Design the compartment that holds two slide-out battery packs at the stern of a tracked carrier.

- Datum: underside of its floor, middle of the vehicle; y to the left.
- Both sides are closed by door frames whose inner faces stand 680 mm apart. The roof's underside lies at height 303.
- Each pack is 378 mm long fore and aft and 250 high, about 36 kg with its drawer, and slides out sideways. The drawer's side, its slide and the slide's rail take 44 mm at each end of the pack. Length available: 500 mm.
- Stern wall: camera foot at y 0, height 232 (14 mm cable hole, two M5 at ±14); lamp cable glands M12 at y ±242, height 172; charge socket, 22.5 mm hole, at y -278, height 250.
- Front wall: two 70 mm cable ways at y 0, heights 120 and 252.
- Part of a welded and painted steel hull. Hosed down, IP66. 30 a year.

Floor and both end walls are one strip of 3 mm S235, laser cut with all its holes and folded twice into a U. That leaves no seam along the floor's front and rear edges, where water would stand. The sides stay open for the doors and the top for the roof, so the box needs only two bends, at 4 mm inside radius.

The length follows from what stands in it: 378 mm of pack, 44 mm at each end for drawer side, slide and rail, 1.5 mm of play at each end, and two 3 mm walls come to 475 mm outside. The U is 680 mm wide, so its edges meet the door frames squarely for welding, and 303 mm high up to the roof.

Steel rather than aluminium lets it be welded into the hull and coated with it.

The part in OpenSCAD (millimetres):

```openscad
// Battery box, in the vehicle's axes: x forward, y left from the middle, z up.
// The floor's underside is z = 360, and the front wall's outer face x = -247.

$fn = 96;

CLEAR_5 = 5.5;  // M5, ISO 273, medium
PANEL_HOLE = 22.5;  // for the M22 charge socket
VENT_HOLE = 12.4;  // for the lamps' M12 cable glands
THIN_T = 3;
BOX_REAR = -722;
BOX_FRONT = -247;
BOX_Z = 360;
BOX_W = 340;
ROOF_Z = 663;
BEND_R = 4;  // inside radius
FOOT_SCREWS = 28;
GROMMET_HOLE = 14;
REAR_LAMPS = [[-242, 532], [242, 532]];
REAR_CAMERA = [0, 592];
CHARGE_SOCKET = [-278, 610];
BOX_PORTS = [[0, 480], [0, 612]];  // cable ways in the battery box
PORT_HOLE = 70;
eps = 0.1;

// Area between the walls and above the floor, with rounded lower corners.
module trough(inset, r, top) {
    x0 = BOX_REAR + inset;
    x1 = BOX_FRONT - inset;
    hull() {
        for (x = [x0 + r, x1 - r])
            translate([x, BOX_Z + inset + r]) circle(r);
        translate([x0, top - 1]) square([x1 - x0, 1]);
    }
}

// Section of the bent sheet.
module folded() {
    difference() {
        trough(0, BEND_R + THIN_T, ROOF_Z);
        trough(THIN_T, BEND_R, ROOF_Z + eps);
    }
}

// Two screw holes and a cable hole for a camera foot.
module foot_holes() {
    circle(d = GROMMET_HOLE);
    for (y = [-1, 1] * FOOT_SCREWS / 2)
        translate([y, 0]) circle(d = CLEAR_5);
}

// Cuts a YZ profile through a wall whose low side is at x.
module wall_cut(x) {
    translate([x - eps, 0, 0])
        rotate([90, 0, 90])
            linear_extrude(THIN_T + 2 * eps) children();
}

difference() {
    rotate([90, 0, 0])
        linear_extrude(2 * BOX_W, center = true) folded();

    wall_cut(BOX_REAR) {
        translate(REAR_CAMERA) foot_holes();
        for (p = REAR_LAMPS)
            translate(p) circle(d = VENT_HOLE);
        translate(CHARGE_SOCKET) circle(d = PANEL_HOLE);
    }

    wall_cut(BOX_FRONT - THIN_T)
        for (p = BOX_PORTS)
            translate(p) circle(d = PORT_HOLE);
}
```
